The generator on a towed measuring trolley stands on a raised shelf, and this is the upright at each front corner. Take its front outer bottom corner as datum. Below is a 3 mm steel floor with two 9 mm holes, 20 and 60 mm back and 20 mm in. Above, the underside of a 12 mm plywood shelf lies at 395 mm, with one 9 mm hole 20 mm back and 20 mm in. A 12 mm plywood side panel lies on the outer face; its holes for M8 are in two columns, 20 and 60 mm back, at heights of 60, 230 and 326 mm.

Over rail joints each upright carries about 400 N down, and the stand is shaken along the track. Everything is outdoors. Build four a year, so that panels can be taken off with a hand key.

All the neighbours sit on a 40 mm grid, so standard slotted profile, 80 x 40 mm in 6063, fits without machined faces. It is bought anodised and sawn to 395 mm.

Both core bores, 6.8 mm as extruded, are tapped M8 at each end, 25 mm deep. Floor and shelf screws go straight into them, so the post needs no feet or brackets there. The second thread at the top stays spare.

The 80 mm side lies along the track and brings two slots under the panel's two columns of holes. Slot nuts there take the six M8 screws at any height. The screws' heights, 266 mm from lowest to highest, also let the panel brace the post against rocking along the track. The 400 N of weight is small for this section.

The model, in CadQuery:

```python
"""Front post. The origin is the middle of its lower end, x runs back along the track and z up; the brief's datum corner lies at x = -40, y = 20 or -20, by side."""

import cadquery as cq

CHASSIS_TOP = 360
GRID, CORE_D, END_THREAD, PROFILE_R = 40, 6.8, 25, 4
SLOT = [(4, 0), (4, 4.5), (10, 4.5), (10, 8.3), (5.5, 12.8)]  # half a slot: across, depth
HOLLOW = [(8, 2), (8, 9.1), (13.5, 14.6)]  # half the hollow between two slots: across, depth
CORNER_HOLE_D, CORNER_HOLE_IN = 6.6, 5
FLOOR_T = 3
SHELF_Z = 758
STAND_Z = CHASSIS_TOP + FLOOR_T
STAND_H = SHELF_Z - STAND_Z
W, H = 2 * GRID, GRID
THREAD_D = 8  # threads stand at their major diameter

# The bar with its round corners
post = (
    cq.Workplane("XY")
    .box(W, H, STAND_H, centered=(True, True, False))
    .edges("|Z")
    .fillet(PROFILE_R)
)

# Slots: two on each wide side, one on each narrow side
slot = (
    cq.Workplane("XY")
    .polyline([(-t, depth) for t, depth in SLOT] + SLOT[::-1])
    .close()
    .extrude(STAND_H)
)
for x, y, angle in [
    (-GRID / 2, -H / 2, 0),
    (GRID / 2, -H / 2, 0),
    (W / 2, 0, 90),
    (GRID / 2, H / 2, 180),
    (-GRID / 2, H / 2, 180),
    (-W / 2, 0, 270),
]:
    post = post.cut(slot.rotate((0, 0, 0), (0, 0, 1), angle).translate((x, y, 0)))

# The hollow between the slots
half = [(t, depth - H / 2) for t, depth in HOLLOW] + [(t, H / 2 - depth) for t, depth in HOLLOW[::-1]]
hollow = (
    cq.Workplane("XY")
    .polyline(half + [(-x, -y) for x, y in half])
    .close()
    .extrude(STAND_H)
)
post = post.cut(hollow)

# Core bores and corner holes, right through
cores = cq.Workplane("XY").rarray(GRID, GRID, 2, 1).circle(CORE_D / 2).extrude(STAND_H)
corner_holes = (
    cq.Workplane("XY")
    .rarray(W - 2 * CORNER_HOLE_IN, H - 2 * CORNER_HOLE_IN, 2, 2)
    .circle(CORNER_HOLE_D / 2)
    .extrude(STAND_H)
)
post = post.cut(cores).cut(corner_holes)

# Threads in the core bores, at both ends
for z, depth in [(0, END_THREAD), (STAND_H, -END_THREAD)]:
    threads = (
        cq.Workplane("XY", origin=(0, 0, z))
        .rarray(GRID, GRID, 2, 1)
        .circle(THREAD_D / 2)
        .extrude(depth)
    )
    post = post.cut(threads)

result = post
```
